Something has to hold the front bearing's outer ring in a motor's end flange, so that it neither shifts nor turns.

Take the ring's rear face as datum. The ring is 52 mm outside. It stands 0.03 to 0.15 mm proud of the aluminium round it, depending on the bearing's width. The flange has four M4 threads, 8 deep, on a 63 circle at 45° and its quarter turns. The M4 x 8 screws have heads 7.6 across and 2.2 high.

The bearing's inner ring, 33.6 across, turns and must stay clear. A fixed plastic guard with a 76.8 bore surrounds the space, and a disc on the rotor spins 5 mm behind the datum. Shaft thrust can reach 150 N toward the part. The space is dry inside, but damp in storage. 20,000 a year.

A flat ring does the job: 2 mm DC01 sheet, blanked and pierced in one compound die, then zinc plated against damp.

Thickness is settled by the gap behind. 2 mm of plate and a 2.2 mm screw head leave 0.8 mm to the spinning disc; on a 3 mm plate the heads would touch it.

The bore is 45 mm. That laps the bearing's outer ring by 3.5 mm all round and clears the inner ring by 5.7. The outside is 74, which covers the screw heads and leaves 1.4 mm to the guard.

Since the bearing stands proud, the plate meets the ring before the flange, and the screws spring it down. It therefore grips even the narrowest bearing. The 150 N thrust is 38 N a screw. Four 4.5 mm holes give the M4 screws room to find their threads.

CAD program (CadQuery, mm):

```python
"""Bearing retainer."""

import cadquery as cq

CLEARANCE = {3: 3.4, 4: 4.5, 5: 5.5}
RETAINER_D, RETAINER_BORE, RETAINER_T, RETAINER_PCD = 74, 45, 2, 63


def ring(outside, bore, height):
    return cq.Workplane("XY").circle(outside / 2).circle(bore / 2).extrude(height)


retainer = ring(RETAINER_D, RETAINER_BORE, RETAINER_T).cut(
    cq.Workplane("XY")
    .polarArray(RETAINER_PCD / 2, 45, 360, 4)
    .circle(CLEARANCE[4] / 2)
    .extrude(RETAINER_T)
)

result = retainer
```
